A left prosthetic leg's trial socket, a 4 mm clear plastic bowl, has to be joined to the leg below.

Datum: centre of the joint's upper face, z up, x forward.

- Below: a receiver with M36 x 1.5 male thread, its top at z = -0.5, its shoulder at z = -10.5. The fitter sets the socket's turn on this thread, then locks it.
- Above: the socket's axis starts at x = 16, z = 8, level with its lower end, and leans 9° back. Measured along that axis, its outside is 32 mm behind, 58 ahead and 43 to each side at 13 mm up; 44, 73 and 55 at 28 mm up.
- A 42 mm air valve sits on the socket's inner front and stays free.
- Poured resin will fill the gap, but the hold must survive if the resin lets go. Over a slit in this part the resin is slit too, 3 mm wide, so that a clamp can close.
- Load: 1,470 N with 184 N m of forward bending.
- Sweat and rain.
- 1,500 a year.

If the resin lets go, this part and its screws must carry the 184 N m alone. I give it three prongs, to the front, the outer side and the rear, and leave the inner side free for the valve and the clamp lug. The front prong's root is about 9 mm thick and 34 mm wide, and I estimate 390 MPa there, still to be tested. That calls for tempered 42CrMo4, plated against sweat. At 1,500 a year a drop forging pays for its dies, and prongs and collar come in one piece with 5° of draft.

Seven tapped M6 holes, each square to the socket's wall, take screws from inside the socket. Two of them meet the rear prong aslant, so each gets a forged boss with a face square to its screw.

The collar is threaded M36 x 1.5. A 1.5 mm slit runs through its lug and the hub, so an M5 screw can close it on the receiver at any turn.

The model, in FreeCAD:

```python
"""Anchor star. Prongs and collar are one piece. Should the bedding let go, toe-off gives 390 MPa at the front prong's root, and 460 N on each of the four rear screws."""

import math
import FreeCAD as App
import Part
from FreeCAD import Vector

ANCHOR_THREAD = 36
COLLAR_D = 41.5
COLLAR_H = 10.5
FORGE_DRAFT = 5
COLLAR_LUG, COLLAR_SCREW_Y, SLIT = (22, 28.5), -23, 1.5
THREAD_RELIEF = (36.5, -0.5, 1.5)  # diameter, from, to
HUB_T = 5.5
HUB_FILLET = 3
STAR_HOLE = 25
STAR_PLAN = [(8, -19), (28, -16.5, 30), (61, -9, 6), (61, 9, 6), (23, 17.5, 8), (21, 45, 5), (-4, 45, 5), (-8, 17, 5), (-44, 11.5, 4), (-44, -11.5, 4), (-10, -17)]
PRONGS = [(0, [(25, 0, 6), (47, 8, 40), (70, 23)], [(8, HUB_T, 8), (17, 8, 8), (40, 11.3, 60), (54, 16.4, 25), (70, 25)]),
          (90, [(24.5, 0, 3), (54, 26)], [(17, HUB_T, 3), (36, 16, 20), (46.6, 25, 2), (54, 25)]),
          (180, [(25, 0, 6), (38, 5, 11), (40, 29, 10), (51, 45)], [(23, HUB_T, 6), (33.5, 9, 7), (35.7, 31.7, 10), (43.8, 43, 2), (52, 43)])]
ANCHOR_SCREW = 6
ANCHOR_SCREW_L = {"Anchor screw": 10, "Side anchor screw": 12, "Long anchor screw": 20}
PRONG_SCREWS = [((48, 0, 19.5), 20, 180, "Anchor screw"), ((17, 34.5, 21.5), 33, -89, "Anchor screw"), *[((-35, side * 8, 40.4), 52, -side * 8, "Anchor screw") for side in (1, -1)],
                ((1.5, 32, 22.4), 36, -65, "Side anchor screw"), *[((-23.3, side * 8, 27.4), 46, -side * 2.5, "Long anchor screw") for side in (1, -1)]]
ANCHOR_BOSS, ANCHOR_BOSS_R = (8.4, 12.3, 1), (0.8, 1)  # ANCHOR_BOSS_R: at its face and at its root
CLAMP_SEAT = 6

X, Y, Z = Vector(1, 0, 0), Vector(0, 1, 0), Vector(0, 0, 1)


def tan(degrees):
    return math.tan(math.radians(degrees))


ANCHOR_SEATS = [App.Placement(Vector(*at), App.Rotation(Z, turn) * App.Rotation(Y, tilt)) for at, tilt, turn, _ in PRONG_SCREWS]


def profile(points, right=X, up=Z, grow=0):
    """A closed outline; a third number rounds that corner. An anticlockwise outline can grow outward."""
    corners = []
    for i, (x, y, *radius) in enumerate(points):
        corner = right * x + up * y
        before, after = [(right * p[0] + up * p[1] - corner).normalize() for p in (points[i - 1], points[(i + 1) % len(points)])]
        if before.cross(after).Length < 1e-9:  # on a straight side
            continue
        half = before.getAngle(after) / 2
        inward = (before + after).normalize()
        growth = math.copysign(grow, after.cross(before).dot(right.cross(up)))  # a hollow corner's radius shrinks
        corner = corner - inward * (growth / math.sin(half))
        if radius:
            r = radius[0] + growth
            reach = r / math.tan(half)
            corners.append([corner + before * reach, corner + inward * (r / math.sin(half) - r), corner + after * reach])
        else:
            corners.append([corner])
    edges = []
    for corner, following in zip(corners, corners[1:] + corners[:1]):
        if len(corner) == 3:
            edges.append(Part.Arc(*corner).toShape())
        edges.append(Part.LineSegment(corner[-1], following[0]).toShape())
    return Part.Face(Part.Wire(edges))


def bore(d, z0, z1, seat=App.Placement()):
    """A hole's room from z0 to z1 along the seat's axis."""
    hole = Part.makeCylinder(d / 2, abs(z1 - z0), Vector(0, 0, min(z0, z1)))
    return hole.transformed(seat.toMatrix())


def below(lines):
    """All that lies under the prongs' lines in the side view, from the collar's axis outward."""
    rooms = []
    for turn, line in lines:
        side = profile([(-80, -30), (-80, line[0][1]), *line, (80, line[-1][1]), (80, -30)])
        side.translate(Vector(0, -80, 0))
        rooms.append(side.extrude(Vector(0, 160, 0)).rotated(Vector(0, 0, 0), Z, turn))
    return rooms[0].multiFuse(rooms[1:]).removeSplitter()


def anchor_boss(seat):
    """It stands in the rear prong's bend, and its face is square to the screw."""
    d, depth, back = ANCHOR_BOSS
    face = seat * App.Placement(Vector(0, 0, -depth), App.Rotation())
    x, y, z = face.Base
    spread = (z - HUB_T) * tan(FORGE_DRAFT)
    foot = Vector(x - back, y, HUB_T)
    post = Part.makeCone(d / 2 + spread, d / 2 - spread, 2 * (z - HUB_T), foot).rotated(foot, Z, 180)
    post = post.cut(Part.makeBox(60, 60, 60, Vector(-30, -30, 0)).transformed(face.toMatrix()))
    top = max(post.Faces, key=lambda f: f.CenterOfMass.z)
    return post.makeFillet(ANCHOR_BOSS_R[0], top.Edges)


def lies_on(edge, shape):
    """Whether the edge's middle is on the shape's skin."""
    middle = edge.valueAt((edge.FirstParameter + edge.LastParameter) / 2)
    return Part.Vertex(middle).distToShape(shape.Shells[0])[0] < 0.001


def lower_die_room():
    """The dies part along the tops of the prongs and the lug; the two bosses stand on them."""
    tops = below([(turn, top) for turn, _, top in PRONGS])
    bosses = [anchor_boss(seat) for seat in ANCHOR_SEATS[-2:]]
    room = tops.multiFuse(bosses).removeSplitter()
    roots = [e for e in room.Edges if any(lies_on(e, boss) for boss in bosses) and lies_on(e, tops)]
    room = room.makeFillet(ANCHOR_BOSS_R[1], roots)
    over_lug = profile([(0.5 - COLLAR_D / 2, 1, 3), (-90, 1), (-90, 60), (6 - COLLAR_D / 2, 60)], Y, Z)
    half_width = COLLAR_LUG[0] / 2 + 4
    over_lug.translate(Vector(-half_width, 0, 0))
    return room.cut(over_lug.extrude(Vector(2 * half_width, 0, 0)))


def star_prism():
    height = 50
    sections = []
    for rise in (0, height):
        section = profile(STAR_PLAN, X, Y, rise * tan(FORGE_DRAFT)).OuterWire
        section.translate(Vector(0, 0, rise - HUB_FILLET - 0.5))
        sections.append(section)
    return Part.makeLoft(sections, True, True)


def collar_plan(z):
    """The collar and its lug at height z, with the forging draft."""
    grow = (z + COLLAR_H) * tan(FORGE_DRAFT)
    x, low, r = COLLAR_LUG[0] / 2 + grow, -COLLAR_LUG[1] - grow, COLLAR_D / 2 + grow
    corner, hollow = 1.5 + grow, 4.2 - grow
    centre = Vector(x + hollow, -math.sqrt((r + hollow) ** 2 - (x + hollow) ** 2), z)
    on_collar = Vector(centre.x * r / (r + hollow), centre.y * r / (r + hollow), z)
    on_lug = Vector(x, centre.y, z)
    middle = centre + ((on_collar + on_lug) * 0.5 - centre).normalize() * hollow
    bulge = corner * (1 - math.sqrt(0.5))
    right = [on_collar, middle, on_lug,
             Vector(x, low + corner, z), Vector(x - bulge, low + bulge, z), Vector(x - corner, low, z)]
    left = [Vector(-p.x, p.y, p.z) for p in reversed(right)]
    edges = []
    for side, end in ((right, Part.LineSegment(right[-1], left[0])), (left, Part.Arc(left[-1], Vector(0, r, z), right[0]))):
        edges += [Part.Arc(*side[:3]).toShape(), Part.LineSegment(side[2], side[3]).toShape(), Part.Arc(*side[3:]).toShape(), end.toShape()]
    return Part.Wire(edges)


def anchor_forging(room):
    r = COLLAR_D / 2 - 0.05
    # the fillet between collar and prongs
    root = profile([(0, -COLLAR_H), (r, -COLLAR_H), (r + COLLAR_H * tan(FORGE_DRAFT), -0.3, HUB_FILLET), (r + 4, 0.1), (r + 8, HUB_T), (0, HUB_T)])
    root = root.revolve(Vector(0, 0, 0), Z, 360)
    undersides = below([(turn, underside) for turn, underside, _ in PRONGS])
    prongs = star_prism().cut(undersides.cut(root)).common(room)
    collar = Part.makeLoft([collar_plan(-COLLAR_H), collar_plan(HUB_T)], True, True).common(room)
    return collar.fuse(prongs).removeSplitter()


def clamp_screw_hole(width, seat):
    """An M5 clamp screw's way across a slit lug, from +z."""
    return [bore(5, 0, -width, seat), bore(5.5, 0, width / 2, seat)]


relief, start, ceiling = THREAD_RELIEF
clamp = App.Placement(Vector(0, COLLAR_SCREW_Y, -COLLAR_H / 2), App.Rotation(Y, 90))
slit = Part.makeBox(SLIT, STAR_HOLE, 4 * COLLAR_H, Vector(-SLIT / 2, COLLAR_SCREW_Y - STAR_HOLE / 2, -COLLAR_H / 2 - 2 * COLLAR_H))
cuts = [
    bore(ANCHOR_THREAD, -COLLAR_H, start),
    bore(relief, start, ceiling),
    bore(STAR_HOLE, 0, 2 * HUB_T),
    slit,
    *clamp_screw_hole(COLLAR_LUG[0], clamp),
    bore(9, CLAMP_SEAT, 20, clamp),
]
for seat, (*_, kind) in zip(ANCHOR_SEATS, PRONG_SCREWS):
    cuts.append(bore(ANCHOR_SCREW, 0, -ANCHOR_SCREW_L[kind] - 5, seat))

star = anchor_forging(lower_die_room())
for room in cuts:
    star = star.cut(room)

result = star.removeSplitter()
Part.show(result)
```
